Two spur gears run in grease on the side of a robot's wrist, and need a cover. Datum: the large gear's axis, on the housing's machined face; heights are outward from that face, mm.

- Large gear: 132 across, teeth up to 16 high, 36 mm hub up to 19, retaining screw up to 27.
- Small gear: 92 across, 108 below, with the same heights.
- Housing face: 81 above to 160 below the datum, round at the top, 160 across at the datum and tapering to 116 at the foot, where the corners are rounded to 20; 22 mm lugs surround the two upper threads. M6 threads, 12 deep, at (±58, 58), (±61, −62) and (±53, −132).
- Grease is filled through the cover, by a port for an M8 taper plug; the outlet is elsewhere.
- The wrist turns to any attitude in coolant splash, and no grease may leak.
- It rides far out on the arm, so weight counts.
- 1,200 a year.

Weight far out on the arm points to aluminium. The cover is a shallow pan with two pockets, which casts easily in sand, open side up; only the joint face and the holes need machining.

The pockets are 136 and 96 across and 19 deep, so the gears have 2 mm around them and 3 mm over the teeth. The body is 25 high, which leaves a 6 mm roof. Only the hubs and their retaining screws need more height, so two round bosses rise to 38 over small wells 30 deep. The upper boss also takes the filling port, which opens straight into its well.

The two upper screws lie outside the large pocket's rim, in 22 mm lugs 18 high. All six heads bear at 17, so one screw length serves.

Below the small gear the joint face narrows to 4 mm. That is too little for an O-ring groove, so the flat face is sealed with flange sealant.

The model, in CadQuery:

```python
"""Gear cover."""

import cadquery as cq

WRIST_MODULE = 2
LAY_TEETH = (64, 44)  # of the large and the small gear
LAY_Z = -WRIST_MODULE * sum(LAY_TEETH) / 2

GEAR_CASE = [(-92, 81), (92, 81), (58, -160), (-58, -160)]
GEAR_COVER_LUGS, GEAR_COVER_LUG = [(-58, 58), (58, 58)], 22  # clear of the large gear's pocket
GEAR_COVER_SCREWS = [*GEAR_COVER_LUGS, (-61, -62), (61, -62), (-53, -132), (53, -132)]

case = (
    cq.Sketch()
    .polygon([*GEAR_CASE, GEAR_CASE[0]])
    .vertices(">Y")
    .fillet(79)
    .reset()
    .vertices("<Y")
    .fillet(20)
    .reset()
)
cover = cq.Workplane("XY").placeSketch(case).extrude(25).faces(">Z").edges().fillet(6)
lugs = cq.Workplane("XY").pushPoints(GEAR_COVER_LUGS).circle(GEAR_COVER_LUG / 2).extrude(18)
cover = cover.union(lugs)

for (x, y), d in (((0, 0), 136), ((0, LAY_Z), 96)):
    boss = (
        cq.Workplane("XZ")
        .polyline([(0, 20), (32, 20), (27, 38), (0, 38)])
        .close()
        .revolve(360, (0, 0, 0), (0, 1, 0))
        .faces(">Z")
        .edges()
        .fillet(6)
    )
    pocket = (
        cq.Workplane("XZ")
        .polyline([(0, 0), (d / 2, 0), (d / 2, 19), (22, 19), (21, 30), (0, 30)])
        .close()
        .revolve(360, (0, 0, 0), (0, 1, 0))
        .edges("%CIRCLE and (not <Z)")
        .fillet(2)
    )
    cover = cover.union(boss.translate((x, y, 0))).cut(pocket.translate((x, y, 0)))

# screws
cover = (
    cover.copyWorkplane(cq.Workplane("XY", origin=(0, 0, 26)))
    .pushPoints(GEAR_COVER_SCREWS)
    .cboreHole(6.6, 11, 9)
)

# inlet
result = cover.copyWorkplane(cq.Workplane("XY", origin=(0, 0, 38))).pushPoints([(0, 0)]).hole(8, 8)
```
